Eight short legs carry a floating carriage when it is not cold. Each stands between an aluminium frame and a plastic skid, and we need eight a year.

With the carriage floating, the frame's underside is 48 mm above the strips on which the skids land. It may sink 4 mm before they touch. The skid is 9 mm thick, 72 mm across the rail and 12 mm along it. M4 screws come down from the frame, 26 mm either side of the rail's centre line and 104 mm from the frame's middle, and must reach threads in the skid. A cryostat under the frame ends at 92 mm, and the frame itself at 123 mm.

The carriage weighs up to 84 kg loaded. If only half the legs touch, each carries 206 N. Strong magnets lie beneath.

The height follows from the stack: 48 − 4 − 9 = 35 mm. In plan I match the skid, 12 × 72 mm, so that it is backed over its whole area. Centred at 104 mm, the leg runs from 98 to 110 mm. That leaves 6 mm to the cryostat and stays under the frame.

Two plain 4.5 mm holes run right through, 52 mm apart. One pair of screws then clamps frame, leg and skid together, and the leg needs no thread of its own.

Strength decides nothing here: 206 N on about 830 mm² is 0.25 MPa. 6061 is chosen because magnets do not pull it and it comes as flat bar, which is sawn to size and drilled in a jig.

The part in CadQuery (millimetres):

```python
"""Frame leg, drawn from the middle of its top face, which meets the frame; x runs along the rail."""

import cadquery as cq

SMALL_H = 42
Y_GAP = 7
Y_SINK = 4
Y_MAGNET = (40, 14, 25)
BED_T = 14
Y_RAIL_H = BED_T + Y_MAGNET[2]
STRIP_H = Y_RAIL_H + 1  # the skids land on the strips, never on the magnets
LEG_SCREW = 26
SKID_T = 9
SKID_GAP = STRIP_H - Y_RAIL_H + Y_SINK
LEG = (12, 72, SMALL_H + Y_GAP - SKID_GAP - SKID_T)
METRIC = {3: (0.5, 3.4, 6.5), 4: (0.7, 4.5, 8), 5: (0.8, 5.5, 10), 6: (1, 6.6, 11), 8: (1.25, 9, 14), 10: (1.5, 11, 18), 12: (1.75, 13.5, 20), 16: (2, 17.5, 26)}
SIDES = (-1, 1)

leg = (
    cq.Workplane("XY")
    .rect(LEG[0], LEG[1])
    .extrude(-LEG[2])
    .faces(">Z")
    .workplane(origin=(0, 0, 0))
    .pushPoints([(0, s * LEG_SCREW) for s in SIDES])
    .hole(METRIC[4][1])
)

result = leg
```
